Job: to stop a sliding bar at the end of its stroke, and to hold the hand knob that pushes it back. The bar presses a guide roller against the rail under a track trolley; before the trolley is set down, someone winds the bar in by 42 mm.

Interfaces, from the bar's axis:
- A frame pad above, its underside 55.5 mm up, 80 mm long across the bar, with two M6 threads 32 mm to each side.
- The bar's flat end, 25 mm square, which comes to rest against this part.
- The knob's M12 stud, on the axis, pushing on the bar's end.

The spring pushes back with up to 200 N, and a damper limits the landing to 0.2 m/s. The running rail passes underneath, and over it the brim above the roller comes out under this part, its top 62.5 mm below the axis, so stay within 60 mm below the axis. It gets wet. 20 needed a year.

One plate can be both stop and nut. It is 15 mm 6061-T6, laser cut, with an M12 thread right through on the bar's axis. That is 1.25 diameters of thread for a 200 N push. The bar's end lands on the face round the thread.

The body is 50 mm wide, twice the bar, and ends 25 mm below the axis. At the top it widens to the pad's 80 mm in two ears, 20 mm high, and M6 screws pass up through them from below.

With the push 55.5 mm under the pad, the screws resist 11 N m. They sit 7.5 mm from the plate's edge, so each pulls about 740 N, which M6 takes without trouble. Below the ears the plate itself sees only 4 MPa. Thickness is therefore there for the thread and the screws' leverage, not for strength. The holes are drilled and tapped in a jig, and the plate is anodised.

The part in build123d (millimetres):

```python
"""Knob post. Ends the bar's stroke outward, and is the nut of the knob that pushes it back."""

from collections import namedtuple
from functools import cache
from build123d import *

Y = Vector(0, 1, 0)
Z = Vector(0, 0, 1)
NEAR, FAR = -1, 1
SIDES = (NEAR, FAR)
BOTTOM = 170
PAD_Z = BOTTOM - 2
ROLLER_Z = 1
ROLLER_SEAT = 19
ROLLER_SPACER = 30
INSULATOR_H = 50
INSULATOR_Z = ROLLER_Z + ROLLER_SEAT + ROLLER_SPACER
GUIDE_FOOT, GUIDE_T = INSULATOR_Z + INSULATOR_H, 15
GAUGE_BAR = 25
GAUGE_Z = GUIDE_FOOT + GAUGE_BAR / 2
GUIDE_PAD, GUIDE_SCREW, GUIDE_W, GUIDE_EAR = (80, 40), (32, 25), 50, 20  # the pad's length and depth; its threads, to each side and from its welded edge; the body's width; the ears' height
KNOB_D = 12
PITCH = {3: 0.5, 4: 0.7, 5: 0.8, 6: 1, 8: 1.25, 12: 1.75}
CLEAR = {3: 3.4, 4: 4.5, 5: 5.5, 6: 6.6, 8: 9}
Bore = namedtuple("Bore", "at along d depth kind blind sink", defaults=("drill", False, 0))


def drill(bores):
    """Cuts holes into the part being built. A blind one ends in the drill's point, a tapped one three pitches deeper."""
    for kind in dict.fromkeys(b[2:] for b in bores):
        d, depth, how, blind, sink = kind
        core, deep = (d - PITCH[d], depth + 3 * PITCH[d]) if how == "tap" else (d - 0.2, depth + 1) if how == "ream" else (d, depth)
        outline = [(0, 0), (sink / 2, 0), (d / 2, (sink - d) / 2)] if sink else [(0, 0), (d / 2, 0)]
        outline += [(d / 2, depth)] + [(core / 2, depth), (core / 2, deep)] * (blind and deep > depth)
        outline += [(0, deep + 0.3 * core if blind else depth)]
        tool = drill_shape(tuple(outline))
        with Locations(*[Plane(b.at, z_dir=b.along) for b in bores if b[2:] == kind]):
            add(tool, mode=Mode.SUBTRACT)


def turned(outline):
    """A solid of revolution about z from (radius, z) points."""
    with BuildPart() as part:
        with BuildSketch(Plane.XZ):
            with BuildLine():
                Polyline(*outline, close=True)
            make_face()
        revolve(axis=Axis.Z)
    return part.part


drill_shape = cache(turned)


def rounded(corners):
    """A flat outline from (x, y) or (x, y, radius) corners."""
    with BuildSketch() as sketch:
        with BuildLine():
            Polyline(*[c[:2] for c in corners], close=True)
        make_face()
        for c in corners:
            if len(c) > 2 and c[2]:
                fillet(sketch.vertices().sort_by_distance((c[0], c[1], 0))[0], c[2])
    face = sketch.face()
    return face if face.normal_at().Z > 0 else -face


EAR_BORES = [Bore((s * GUIDE_SCREW[0], PAD_Z - GAUGE_Z, GUIDE_T / 2), -Y, CLEAR[6], GUIDE_EAR) for s in SIDES]
KNOB_TAP = Bore((0, 0, GUIDE_T), -Z, KNOB_D, GUIDE_T, "tap")


def guide_outline():
    """About the bar's axis, with y up; it is screwed under its pad by two ears."""
    top = PAD_Z - GAUGE_Z
    half = [(GUIDE_W / 2, -GUIDE_W / 2, 8), (GUIDE_W / 2, top - GUIDE_EAR, 1.5), (GUIDE_PAD[0] / 2, top - GUIDE_EAR, 2), (GUIDE_PAD[0] / 2, top, 2)]
    return rounded(half + [(-x, y, r) for x, y, r in half[::-1]])


with BuildPart() as part:
    extrude(guide_outline(), amount=GUIDE_T)
    drill([*EAR_BORES, KNOB_TAP])

result = part.part
```
